This hand-held body of an outdoor 32 A plug (-25 to 40 °C, 100,000 a year) joins the pin front to the cable gland. From the gland nut's cable end, in mm: the front's three-start 63 x 2.5 thread spans 115.5 to 125.9, its 2 mm O-ring (groove 60.7 across) sits at 128.2 and its flange at 130.5, with a stop tooth 3 high at radius 35.4; a sprung lock slide, 6.6 x 2.8, stands at radius 34; the contact carrier, 59.6 across, pushes back at 113.5 with 150 N; open terminal screws reach radius 24.4. The nut's M45 x 2 thread starts at 15.5, and its front (53.8 at most) advances to 41.5; a collet ring, 37.2 across with six splines, presses at 47.5 with 550 N round a snapped-in cable seal; the socket's hook catches at 81.5, 35 to 38 off axis, opposite a soft pad.

The housing holds live parts, takes knocks and carries two threads, so it is moulded in flame-retardant PA6. The collet pushes forward on a 2.5 mm seat wall while the nut pulls back on the tail's thread, so the gland's thrust closes within the tail. Over the ring's 221 mm², 550 N gives 2.5 MPa. The bore narrows from both ends towards this seat, which lets the cores leave both ways.

The carrier rests on a ledge of 27.9 mm radius, an overlap of about 1.9 mm. The O-ring runs in a smooth 64 mm bore ahead of the thread. Between thread and skin the collar would be 7.3 mm thick, so a 2.3 mm groove splits it. A rib in that groove stops the front's tooth, and small drains let water out. Two of them are at the groove's ends, which hang lowest in a socket. But the rib dams the groove, and with these two alone the quarter above it would hold some 1.7 ml, which could only seep out through the 0.2 mm gap under the flange. So a third drain, 1.8 mm square, goes through the collar's outer wall at the groove's floor, close to the rib on the side of the hook's lug. The slide has its own channel, with a 3.4 mm wide window for a screwdriver and two for its barbs. The tail's wall is thinnest at the spline grooves, little over 1 mm under the thread.

The model, in CadQuery:

```python
"""Grip housing."""

from math import radians, tan
import cadquery as cq

DRAFT = 0.5
SLOPE = tan(radians(DRAFT))
SEAM_Z, SEAM_GAP = 130.5, 0.2
RIM_Z = SEAM_Z - SEAM_GAP
SPIGOT_R = 31.5
SPIGOT_L = 15
TOOTH_W = 6
ORING_BORE_R = 32
ORING_LAND_L = 4.6
BARREL_Z = SEAM_Z - SPIGOT_L
PLATE_T = 2
HOOK_PLAY = 0.2
SKIRT_Z, SKIRT_R, SKIRT_BORE_R = 35.5, 30.6, 27.3
GRIP_REAR, GRIP_FRONT = (29.2, 42), (31.6, 111)
COLLAR_R, COLLAR_Z = 38.8, 116.5
LEDGE_Z, LEDGE_R, COLLAR_THREAD_Z = BARREL_Z - PLATE_T - HOOK_PLAY, 27.9, SEAM_Z - ORING_LAND_L - 0.5
GROOVE_R, GROOVE_W, GROOVE_Z, GROOVE_END_Y, STOP_RIB_T = 34.3, 2.3, 116.7, 6, 2.5  # a groove cores out the collar
DRAIN_Y, DRAIN_W = 7.2, 1.8  # it drains at both ends, on the side of the lock slide and the plug's key (+x), which hangs lowest in a socket
RIB_DRAIN_X = 1.8  # a third drain, close to the stop rib, empties the quarter that the rib dams
BULKHEAD_Z, BULKHEAD_T, BORE_R, FLARE_Z = 42, 3, 25.9, 98
TAIL_Z = 15.5
TAIL_R = 22.5
TAIL_BORE_R = 18.75
TAIL_THREAD_L = 18
SEAT_Z, SEAT_T, SEAT_HOLE_R = 47.5, 2.5, 14.3  # the wall that bears the collet and holds the cable seal
LUG_W = 7.5
LUG_WEB, LUG_GROOVE_X = 2, -24.3
LUG = [(-30, 106), (-40, 87), (-40, 81.5), (-33, 81.5), (-29.5, 71)]
LUG_POCKET = [(-32.3, 98), (-38.3, 86.7), (-38.3, 83.2), (-32.3, 83.2)]
BLOCK_W, BLOCK_Z = 16, 102
BLOCK_WALL, BLOCK_FLOOR_X = 2.5, 30.3
RIDGE_X, RIDGE_R, RIDGE_Z, RIDGE_H = -5, 34.3, 118, 3
PANEL_DEPTH, PANEL_TOP = 0.7, 106.5
PANEL_EDGE = [(-33, 104.5), (-28, 103), (-22, 100), (-14, 91), (-8, 80.5), (0, 65.5)]
BORDER_DEPTH = 1
BORDER_EDGE = [(-5.5, 89), (0.5, 76), (7, 65.5), (14.5, 55.5), (23, 47.5), (32, 43.5)]
PAD_X, PAD_TOP = -1.3, 108  # the pad and the bore are round about this axis
PAD_SEAT = [(28.6, 46), (29.2, 56), (28, 84), (28.2, 96), (30.1, 109)]
PAD_SIDE = [(-6, PAD_TOP), (-11, 105.5), (-11.5, 99), (-8, 91), (-4, 84.5)]
PAD_EDGE = [(-3, 93.5), (3.5, 81.5), (9.5, 71), (16.5, 61), (22.5, 54), (27.5, 49.5)]
SLIDE_X, SLIDE_W, SLIDE_T, SLIDE_L, SLIDE_PLAY, SLIDE_TRAVEL = 34, 6.6, 2.8, 5.5, 0.25, 2.2
LEG_L = 9
BARB_L = 2
BARB_H = 0.6
CHANNEL_Z = SEAM_Z - SLIDE_L - LEG_L - SLIDE_TRAVEL
BLADE_W = 3.4
BLADE_Z = -2
BLADE_WINDOW_L = 5.2
SPLINE_R, SPLINE_W, SPLINE_PLAY = 19.5, 3.2, 0.2  # one between each two fingers runs in a groove of the tail
FINGERS = 6


def section(*corners):
    """A closed outline; a corner's third number rounds it."""
    points = [corner[:2] for corner in corners]
    outline = cq.Sketch().polygon([*points, points[0]])
    for x, y, radius in (corner for corner in corners if len(corner) == 3):
        outline = outline.reset().vertices(cq.selectors.NearestToPointSelector((x, y, 0))).fillet(radius)
    return outline.reset()


def turned(*corners, x=0):
    """The solid of an outline (radius, z) about the upright axis at x."""
    solid = cq.Workplane("XZ").placeSketch(section(*corners)).revolve(360, (0, 0, 0), (0, 1, 0))
    return solid.translate((x, 0, 0))


def zone(curves, corners):
    """A region of the grip's side view (x, z), drawn right through along y."""
    outline = cq.Workplane("XZ").moveTo(*curves[0][0]).spline(curves[0][1:], includeCurrent=True)
    for curve in curves[1:]:
        outline = outline.lineTo(*curve[0]).spline(curve[1:], includeCurrent=True)
    for corner in corners:
        outline = outline.lineTo(*corner)
    return outline.close().extrude(COLLAR_R, both=True)


def pad_zone():
    return zone([PAD_SIDE, PAD_EDGE], [(COLLAR_R, PAD_EDGE[-1][1]), (COLLAR_R, PAD_TOP)])


def lock_block():
    block = (
        cq.Workplane("XZ")
        .placeSketch(section((BORE_R - 2, BLOCK_Z), (COLLAR_R + 1, BLOCK_Z), (COLLAR_R + 1, COLLAR_Z + 3), (BORE_R - 2, COLLAR_Z + 3)))
        .extrude(BLOCK_W / 2, both=True, taper=1)
    )
    return block.intersect(
        turned((0, BLOCK_Z - 0.3), (COLLAR_R - 0.5, BLOCK_Z - 0.3, 1.8), (COLLAR_R - 0.45, COLLAR_Z + 3), (0, COLLAR_Z + 3))
    )


def pad_seat():
    return turned((0, PAD_SEAT[0][1]), *PAD_SEAT, (0, PAD_SEAT[-1][1]), x=PAD_X)


def grip_form():
    """The grip housing's outside, still solid."""
    def sunk(depth):
        return turned((0, GRIP_REAR[1]), (GRIP_REAR[0] - depth, GRIP_REAR[1]), (GRIP_FRONT[0] - depth, GRIP_FRONT[1]), (0, GRIP_FRONT[1]))

    panel = zone([PANEL_EDGE], [(1.5, 86), (1.5, PANEL_TOP), (PANEL_EDGE[0][0], PANEL_TOP)])
    border = zone([BORDER_EDGE], [(BORDER_EDGE[-1][0], 98), (-5, 98)])
    # skirt, grip and collar; then the sunken panel, the pad's border and its bed
    form = turned((0, SKIRT_Z), (SKIRT_R + 0.3, SKIRT_Z, 1.2), (*GRIP_REAR, 3), (*GRIP_FRONT, 5),
                  (COLLAR_R - 0.4, COLLAR_Z - 0.5, 3), (COLLAR_R, RIM_Z, 0.4), (0, RIM_Z))
    form = form.cut(panel.cut(sunk(PANEL_DEPTH)))
    form = form.cut(border.cut(sunk(BORDER_DEPTH)))
    form = form.cut(pad_zone().cut(pad_seat()))
    form = form.union(lock_block())
    # ridge on the collar
    form = form.union(cq.Workplane(origin=(RIDGE_X, 0, RIDGE_Z)).circle(RIDGE_R).extrude(RIDGE_H))
    # lug for the hook of the socket's lid
    lug = (
        cq.Workplane("XZ")
        .placeSketch(section(LUG[0], (*LUG[1], 2), (*LUG[2], 1), (*LUG[3], 1.5), LUG[4]))
        .extrude(LUG_W / 2, both=True, taper=1)
    )
    pocket = (
        cq.Workplane("XZ")
        .workplane(offset=LUG_WEB / 2)
        .placeSketch(section(*[(*corner, 0.5) for corner in LUG_POCKET]))
        .extrude(LUG_W / 2)
    )
    return form.union(lug).cut(pocket).cut(pocket.mirror("XZ"))


def wiring_room():
    """The grip's inside up to the ledge; all of it passes the crests of the collar's thread."""
    floor = BULKHEAD_Z + BULKHEAD_T
    room = turned((0, floor), (BORE_R, floor, 1.5), (BORE_R + 0.8, LEDGE_Z), (0, LEDGE_Z), x=PAD_X)
    room = room.union(turned((0, FLARE_Z), (BORE_R - 1, FLARE_Z), (LEDGE_R, LEDGE_Z), (0, LEDGE_Z)))
    # cores out the wall behind the lug
    return room.union(
        turned((0, LUG[1][1]), (LUG_W / 2 + 1, LUG[1][1]), (LUG_W / 2 + 1.3, LEDGE_Z), (0, LEDGE_Z), x=LUG_GROOVE_X)
    )


def collar_hollows():
    """The groove between the collar's two walls, and the lock slide's channel."""
    draw = (RIM_Z - GROOVE_Z) * SLOPE
    groove = turned((GROOVE_R, RIM_Z), (GROOVE_R + GROOVE_W, RIM_Z), (GROOVE_R + GROOVE_W - draw, GROOVE_Z), (GROOVE_R + draw, GROOVE_Z))
    key_side = (
        cq.Workplane("YZ", origin=(GROOVE_R - 1.5 * GROOVE_W, 0, 0))
        .polyline([(-GROOVE_END_Y, RIM_Z), (GROOVE_END_Y, RIM_Z), (GROOVE_END_Y + draw, GROOVE_Z), (-GROOVE_END_Y - draw, GROOVE_Z)])
        .close()
        .extrude(3 * GROOVE_W)
    )
    # the rib that stops the flange's tooth
    rib_x = TOOTH_W / 2
    stop_rib = (
        cq.Workplane("XZ", origin=(0, GROOVE_R + 1.5 * GROOVE_W, 0))
        .polyline([(rib_x, RIM_Z), (rib_x + STOP_RIB_T, RIM_Z), (rib_x + STOP_RIB_T + draw, GROOVE_Z), (rib_x - draw, GROOVE_Z)])
        .close()
        .extrude(3 * GROOVE_W)
    )
    channel = (
        cq.Workplane(origin=(SLIDE_X + SLIDE_T / 2, 0, RIM_Z))
        .rect(SLIDE_T + 2 * SLIDE_PLAY, SLIDE_W + 2 * SLIDE_PLAY)
        .extrude(-(RIM_Z - CHANNEL_Z), taper=DRAFT)
    )
    return groove.cut(key_side).cut(stop_rib).union(channel)


tail_mouth_r, cup_r, cup_top = TAIL_BORE_R + (SEAT_Z - TAIL_Z) * SLOPE, TAIL_BORE_R + SEAT_T, SEAT_Z + SEAT_T
outward_from = (False, True, False)
housing = grip_form()
# the skirt's recess for the nut, and the wiring room
housing = housing.cut(turned((0, SKIRT_Z), (SKIRT_BORE_R, SKIRT_Z), (SKIRT_BORE_R - 0.1, BULKHEAD_Z, 0.4), (0, BULKHEAD_Z)))
housing = housing.cut(wiring_room())
# the collar's ledge and thread, and the O-ring's bore with its lead-in
housing = housing.cut(
    turned((0, LEDGE_Z), (SPIGOT_R, LEDGE_Z), (SPIGOT_R, COLLAR_THREAD_Z), (ORING_BORE_R, COLLAR_THREAD_Z + 0.4), (ORING_BORE_R, RIM_Z - 1.1),
           (ORING_BORE_R + 0.5, RIM_Z), (0, RIM_Z))
)
# the tail, with the collet's seat and the grooves for its splines
housing = housing.cut(cq.Workplane(origin=(0, 0, BULKHEAD_Z)).circle(TAIL_BORE_R + 1).extrude(BULKHEAD_T))
housing = housing.union(
    turned((tail_mouth_r + 0.4, TAIL_Z), (TAIL_R - 1, TAIL_Z), (TAIL_R, TAIL_Z + 1), (TAIL_R, TAIL_Z + TAIL_THREAD_L), (TAIL_R + 0.15, BULKHEAD_Z),
           (cup_r + 0.2, BULKHEAD_Z), (cup_r, cup_top, 1.5), (SEAT_HOLE_R, cup_top, 0.3), (SEAT_HOLE_R, SEAT_Z, 0.3),
           (TAIL_BORE_R, SEAT_Z), (tail_mouth_r, TAIL_Z + 0.6))
)
spline_draw = (SEAT_Z - TAIL_Z) * SLOPE
housing = housing.cut(
    cq.Workplane(origin=(0, 0, TAIL_Z))
    .polarArray(SPLINE_R + SPLINE_PLAY - 1, 180 / FINGERS, 360, FINGERS)
    .rect(2 + 2 * SPLINE_PLAY + 2 * spline_draw, SPLINE_W + 2 * SPLINE_PLAY + 2 * spline_draw)
    .extrude(SEAT_Z - TAIL_Z, taper=DRAFT)
)
housing = housing.cut(collar_hollows())
housing = housing.cut(
    cq.Workplane(origin=(SLIDE_X + 0.5, 0, GROOVE_Z))
    .pushPoints([(0, -DRAIN_Y), (0, DRAIN_Y)])
    .box(8, DRAIN_W, DRAIN_W, centered=outward_from)
)
# drain above the stop rib
housing = housing.cut(
    cq.Workplane(origin=(RIB_DRAIN_X, GROOVE_R + 0.5, GROOVE_Z))
    .box(DRAIN_W, 8, DRAIN_W, centered=(True, False, False))
)
# windows for the slide's barbs; they drain its channel
barb_y = SLIDE_W / 2 + BARB_H
housing = housing.cut(
    cq.Workplane(origin=(SLIDE_X - SLIDE_PLAY, 0, CHANNEL_Z))
    .pushPoints([(0, -barb_y), (0, barb_y)])
    .box(8, 2 * BARB_H, SLIDE_TRAVEL + BARB_L, centered=outward_from)
)
# window for the screwdriver
housing = housing.cut(
    cq.Workplane(origin=(SLIDE_X + 1, 0, SEAM_Z + BLADE_Z - BLADE_WINDOW_L))
    .box(8, BLADE_W, BLADE_WINDOW_L, centered=outward_from)
)
# cores out the block
housing = housing.cut(
    cq.Workplane("YZ", origin=(BLOCK_FLOOR_X, 0, (BLOCK_Z + CHANNEL_Z) / 2))
    .placeSketch(cq.Sketch().rect(BLOCK_W - 2 * BLOCK_WALL, CHANNEL_Z - BLOCK_Z - 2 * BLOCK_WALL).vertices().fillet(1).reset())
    .extrude(10, taper=-1)
)

result = housing
```
